- Pulls the end joint of a robot thumb: it connects a rocker to the fingertip.
- Pins: hardened, 2 mm, 24 mm apart, fixed in the rocker and in the fingertip. The link turns on both.
- It runs in a slot 2.6 mm wide at each end. In the fingertip, metal begins 2.7 mm beyond the pin.
- Pull: the drive's 178 N acts on the rocker at 10 mm and the link at 8.5 mm, so about 210 N.
- A magnet, 2 mm across and 2 mm long, rides midway between the pins, for an angle sensor beside the link. Nothing magnetic may lie round it.
- Slow swinging, greased, in dry rooms; 10 a year.

A flat bar does this job, and if it is bearing bronze it needs no bushes: the pins run straight in its reamed holes. Bronze is also non-magnetic, which the sensor's magnet asks for. I cut it by laser from 2 mm sheet, then drill and ream the holes.

At 2 mm it has 0.3 mm on each side in its slots and is as thick as the magnet is long. The holes are 2.03 mm. Pressure on a pin is 210 / (2 × 2) = 52 MPa, acceptable for slow, greased swinging.

The eyes have a 2 mm radius, inside the 2.7 mm that the fingertip allows. A third eye of the same size surrounds the magnet's 2.1 mm hole. That is the weakest section: (4 − 2.1) × 2 = 3.8 mm², so 55 MPa. Between the eyes the bar narrows to 2.5 mm.

The part in build123d (millimetres):

```python
"""Thumb link."""

from build123d import *

PIN_FREE = 2.03
MAGNET = 2
MAGNET_SEAT = MAGNET + 0.1
INNER_RADIUS = 1.6
LINK_THICK, LINK_WIDE, LINK_EYE, LINK_MAGNET = 2, 2.5, 2, 12
THUMB_LINK = 24


def between(x0, x1, y0, y1, mode=Mode.ADD):
    with Locations((min(x0, x1), min(y0, y1))):
        Rectangle(abs(x1 - x0), abs(y1 - y0), align=Align.MIN, mode=mode)


def corners(sketch, hollow):
    """The sharp corners of a sketch: its hollow ones, or its pointed ones."""
    found = []
    for area in sketch.sketch_local.faces():
        for corner in area.vertices():
            at = Vector(corner)
            into = sum((edge % end * (1 - 2 * end) for edge in area.edges() for end in (0, 1) if (edge @ end - at).length < 1e-5), Vector())
            if into.length > 0.1 and area.is_inside(at + into.normalized() * 0.02) != hollow:
                found.append(corner)
    return found


def link_holes(long, magnet):
    return [(0, PIN_FREE), (long, PIN_FREE)] + [(long - LINK_MAGNET, MAGNET_SEAT)] * magnet


long = THUMB_LINK
magnet = True

with BuildPart() as bar:
    with BuildSketch() as view:
        between(0, long, -LINK_WIDE / 2, LINK_WIDE / 2)
        with Locations([(x, 0) for x, _ in link_holes(long, magnet)]):
            Circle(LINK_EYE)
        fillet(corners(view, hollow=True), INNER_RADIUS)
    extrude(amount=LINK_THICK / 2, both=True)
    for x, d in link_holes(long, magnet):
        with Locations((x, 0)):
            Hole(d / 2)

result = bar.part
```
